A scissor lift table has two outer arms, which its ram swings up; 4,000 are needed a year. From the upper end, each arm carries an 18 mm roller axle at 0, turns on a 12 mm centre pin at 310 mm, butts against the end of a closed 40 mm square cross tube at 575 mm and holds a 25 mm pivot boss at 620 mm. With the table lowered, the arm slopes 6.6° and the deck's underside is 22 mm above the roller axle. The ram's thrust reaches the arm through the cross tube and bends it with up to 620 Nm at 555 mm, less towards the roller.

Bending beside the cross tube sets the section. An 8 x 50 mm bar has a modulus of 3,333 mm³, so 620 Nm gives 186 MPa, about half the yield of S355. At 40 mm deep it would be 290 MPa.

The moment fades towards the roller, and room runs out there too. A full 25 mm end radius would strike the deck, which is only 22 mm above the axle. The arm therefore tapers over its last 220 mm to a 15 mm radius.

It is laser cut, with 0.4 mm of play round the axle and boss for welding. The centre hole is reamed after welding, when the frame has finished moving. An 8 mm hole opens into the closed cross tube and vents it while it is welded.

The model, in CadQuery:

```python
"""Outer arm."""

from math import acos, atan2, cos, hypot, sin
import cadquery as cq

HEAVY = 8
PIVOT_D = 12
CUT_PLAY = 0.4
BOSS_D = 25
ARM_L = 620
OUTER_H = 50
EYE_R = 15
TAPER_L = 110
AXLE_D = 18
TUBE_AT = 45
TUBE_VENT = 8
ARM_HOLES = [(k * ARM_L / 2, 0, PIVOT_D) for k in range(3)]

h = OUTER_H / 2

# where the lower tapered edge touches the eye
angle = atan2(-h, 2 * TAPER_L) - acos(EYE_R / hypot(2 * TAPER_L, h))
tx, ty = EYE_R * cos(angle), EYE_R * sin(angle)

result = (
    cq.Workplane("XY")
    .moveTo(tx, -ty)
    .threePointArc((-EYE_R, 0), (tx, ty))
    .lineTo(2 * TAPER_L, -h)
    .lineTo(ARM_L, -h)
    .threePointArc((ARM_L + h, 0), (ARM_L, h))
    .lineTo(2 * TAPER_L, h)
    .close()
    .extrude(HEAVY)
)

# holes (x, y, d)
for x, y, d in [(0, 0, AXLE_D + CUT_PLAY), ARM_HOLES[1], (ARM_L - TUBE_AT, 0, TUBE_VENT), (ARM_L, 0, BOSS_D + CUT_PLAY)]:
    result = result.faces(">Z").workplane(origin=(x, y, HEAVY)).hole(d)
```
